The lever of a gas ball valve must turn exactly 90 degrees. Design the part under the lever that meets a fixed lug on the valve's body.

Heights are from the pipe's axis, angles about the stem:
- The lug fills 70 to 110 degrees, between radii of 9.3 and 12 mm, and is 16.4 mm high.
- The lever's underside is at 16.7 mm; its round eye is 24 mm across. It points to 180 degrees when shut, and turns anticlockwise to 270 degrees to open.
- Disc springs, 18 mm across, sit round the stem directly under the lever.
- The body's flat top is at 13.5 mm.
- A careless hand puts 150 N on the lever, 85 mm from the stem. This must not twist the slender stem.
- 1,000 a year.

Both stops come from one flat piece: an open ring that turns with the lever and whose two ends meet the lug. The lug takes 40 degrees and the travel 90, so the ring covers the remaining 230, from 110 to 340 degrees with the lever shut.

It is laser-cut from 2.5 mm 304 sheet and welded under the lever, so the hand's twist ends at the lug, and the stem takes only the side reaction. The cut ends are the stop faces and need no machining.

The inside radius of 9.3 mm clears the springs by 0.3 mm; the outside follows the eye at 12 mm. Hanging from 16.7 to 14.2 mm, the ring clears the body by 0.7 mm and overlaps the lug by 2.2 mm.

At 150 N the couple is 12.75 N m. At a radius of 10.65 mm that is 1197 N on 2.7 x 2.2 mm, or 202 MPa, which 304, with a yield of 205 MPa or more, just bears.

CAD program (OpenSCAD, mm):

```openscad
// Lever stop. An open ring whose ends meet the body's lug a quarter turn apart. Welded under the lever, it spares the stem.
// Drawn with the lever shut. Z = 0 is the ring's underside, 14.2 mm above the pipe's axis.

$fn = 96;

// the fixed lug on the valve's body, and the thickness of the ring that meets it
stop_lug_turn = 90;
stop_lug_arc = 40;
stop_lug_inner = 9.3;
stop_lug_ring_t = 2.5;

lever_eye = 24;
lever_swing = 90;

// What lies between two angles under the rim of the lever's eye.
module stop_sector(start, end, height) {
    outer = lever_eye / 2;
    rotate([0, 0, start])
        rotate_extrude(angle = end - start)
            translate([stop_lug_inner, 0])
                square([outer - stop_lug_inner, height]);
}

stop_sector(stop_lug_turn + stop_lug_arc / 2,
            360 + stop_lug_turn - stop_lug_arc / 2 - lever_swing,
            stop_lug_ring_t);
```
